- Floor and four arms of a small indoor camera quadcopter; everything else is mounted on it.
- Datum: centre of the floor; x to the craft's left, y aft.
- Motors at (±60, ±42.5). Each needs a 3.8 mm relief in the middle and four holes on a 9 mm circle, on the x and y directions. Two opposite holes clear 2.5 mm sleeves; the other two take the 2 mm screws of a guard support below. Those two lie along y at front left and rear right, along x at the others.
- Silicone washers, 4.6 mm across, load the sleeve holes from below through the support.
- M2 patterns, 20 x 20 mm, at y = 0 and ±31.75.
- Guard posts, M2, at (±21.6, ±18.6). Standoffs, M3, at (±12.75, ±51).
- Two 1.8 mm power leads are tied down at y = 46.8.
- Load: 1.3 N upward at each motor.
- Indoors, dry. Three a year.

The frame is a flat plate, so I print it flat and solid in PETG; the arms then bend along their layers. At 2.5 mm thick and about 7.3 mm wide at the root, 41 mm from the motor, an arm sees 1.3 × 41 / (7.3 × 2.5² / 6) = 7 MPa. Strength is ample. Stiffness is modest, and the flight controller has to be tuned for it.

The arms narrow toward the motors, where the bending moment falls. Each motor pad swells round its four holes to about 6.8 mm from the axis. That matches the washers' outer edge at 4.5 + 2.3 = 6.8 mm, and leaves about 0.9 mm of wall outside the sleeve holes. The holes for the support's screws are 1.7 mm pilots, in which the screws form their thread.

Windows lighten the body and leave a spine 2.2 mm wide, which the cable tie grips. Four side lugs carry further 3.2 mm holes.

The model, in CadQuery:

```python
"""Lower frame."""

import math
import cadquery as cq

MOTOR_X, MOTOR_Y = 60, 42.5
MOTOR_PCD = 9                       # 11xx motor base: 4 x M2 on a 9 mm circle
M2_CLEAR = 2.2
M3_CLEAR = 3.2
M2_PILOT = 1.7
SLEEVE_CLEAR = 2.8
FRAME_T = 2.5
LOBE, LOBE_HALF, WAVE, SHAFT_RELIEF = (7.2, 3.3), 18, (5.9, 4), 3.8     # corners of the four-lobed motor pad: reach, radius
STACK, BAY_Y = 20, 31.75            # three 20 x 20 board patterns in line
LUG_X = 15
RIB = 1.1                           # half the width of the spine
FRAME_END, WAIST_X, WAIST_R = 68.5, 9.3, 3
FRAME_EDGE = [(13.8, FRAME_END, 6), (13.8, 56, 4), (16.5, 50.7, 3), (12.2, 45.8, 2), (13.7, 41.7, 3.3), (12.6, 38.7, 1),
              (19.8, BAY_Y, 3.4), (12.6, 25.3, 1.5), (13.6, 21.7, 3.3), (12.5, 19.3, 1.5), (13, 15.8, 2.3), (17.6, 16.1, 2.3),
              (19, 21.4, 2.8), (24.8, 21.4, 3), (52.9, 41, 3.5)]
ARM_NECK = (55.3, 35.9, 6)
FRAME_WINDOWS = [
    [(RIB, 12, 1.5), (8, 12, 2), (8, 20.3, 1.5), (RIB, 20.3, 1.5)],
    [(RIB, 23.3, 1.5), (6.5, 23.3, 1.5), (11.5, 29, 2), (11.5, 34.7, 2), (6.5, 40.2, 1.5), (RIB, 40.2, 1.5)],
    [(RIB, 43.3, 1.5), (7.2, 43.3, 2.5), (9.2, 50, 1.5), (RIB, 50, 1.5)],
    [(RIB, 53, 2), (10, 53, 2), (10, 64.4, 2), (RIB, 64.4, 2)]]
WAIST_SLOT_X, WAIST_SLOT = 6, (7.6, 4)
VENT_PITCH, VENT_D = (4.8, 12), 3.2
INNER_POST = (21.6, 18.6)
STANDOFF_X = 12.75
STANDOFF_Y = 51
QUARTERS = [(1, -1), (-1, -1), (-1, 1), (1, 1)]     # front left, front right, rear right, rear left
OUTWARD = (270, 180, 90, 0)                         # turn of each motor's holes
MOTORS = [(sx * MOTOR_X, sy * MOTOR_Y) for sx, sy in QUARTERS]


def rounded(corners):
    """A closed outline through corners (x, y, radius)."""
    points = [cq.Vector(x, y) for x, y, _ in corners]
    bends = []
    for i, (_, _, r) in enumerate(corners):
        at = points[i]
        if r == 0:
            bends.append([at])
            continue
        back = (points[i - 1] - at).normalized()
        ahead = (points[(i + 1) % len(points)] - at).normalized()
        half = back.getAngle(ahead) / 2
        trim = r / math.tan(half)
        middle = at + (back + ahead).normalized() * (r / math.sin(half) - r)
        bends.append([at + back * trim, middle, at + ahead * trim])

    outline = cq.Workplane("XY").moveTo(bends[-1][-1].x, bends[-1][-1].y)
    for bend in bends:
        outline = outline.lineTo(bend[0].x, bend[0].y)
        if len(bend) == 3:
            outline = outline.threePointArc((bend[1].x, bend[1].y), (bend[2].x, bend[2].y))
    return outline.close()


def polar(radius, angle, centre=(0, 0)):
    return centre[0] + radius * math.cos(math.radians(angle)), centre[1] + radius * math.sin(math.radians(angle))


def pad_corners(centre=(0, 0)):
    """Corners of a motor pad, anticlockwise from its lobe on +x."""
    one = ((-LOBE_HALF, LOBE), (LOBE_HALF, LOBE), (45, WAVE))
    return [(*polar(reach, quarter + angle, centre), r) for quarter in range(0, 360, 90) for angle, (reach, r) in one]


def motor_holes(for_pad_screws):
    """Two holes on x for the screws that hold the guard support, and two on y that clear the motor's sleeves."""
    return (
        cq.Workplane("XY")
        .circle(SHAFT_RELIEF / 2)
        .pushPoints([(-MOTOR_PCD / 2, 0), (MOTOR_PCD / 2, 0)])
        .circle(for_pad_screws / 2)
        .pushPoints([(0, -MOTOR_PCD / 2), (0, MOTOR_PCD / 2)])
        .circle(SLEEVE_CLEAR / 2)
        .extrude(FRAME_T)
    )


pad = pad_corners((MOTOR_X, MOTOR_Y))
frame = rounded(
    [(0, 0, 0), (WAIST_X, 0, 0), ARM_NECK, *pad[10:], *pad[:7], *FRAME_EDGE[::-1], (0, FRAME_END, 0)]
).extrude(FRAME_T)
for window in FRAME_WINDOWS:
    frame = frame.cut(rounded(window).extrude(FRAME_T))

waist_slot = cq.Workplane("XY").center(WAIST_SLOT_X, 0).slot2D(*WAIST_SLOT, angle=90).extrude(FRAME_T)
frame = (
    frame.mirror("XZ", union=True)
    .edges(cq.selectors.NearestToPointSelector((WAIST_X, 0, FRAME_T / 2)))
    .fillet(WAIST_R)
    .cut(waist_slot)
    .mirror("YZ", union=True)
)

holes = motor_holes(M2_PILOT)
for (x, y), turn in zip(MOTORS, OUTWARD):
    frame = frame.cut(holes.rotate((0, 0, 0), (0, 0, 1), turn).translate((x, y, 0)))

stack_holes = [(sx * STACK / 2, bay + sy * STACK / 2) for bay in (-BAY_Y, 0, BAY_Y) for sx, sy in QUARTERS]
result = (
    frame.faces(">Z").workplane(origin=(0, 0, FRAME_T))
    .rarray(*VENT_PITCH, 2, 2).hole(VENT_D)
    .pushPoints(stack_holes).hole(M2_CLEAR)
    .rarray(2 * INNER_POST[0], 2 * INNER_POST[1], 2, 2).hole(M2_CLEAR)
    .rarray(2 * LUG_X, 2 * BAY_Y, 2, 2).hole(M3_CLEAR)
    .rarray(2 * STANDOFF_X, 2 * STANDOFF_Y, 2, 2).hole(M3_CLEAR)
)
```
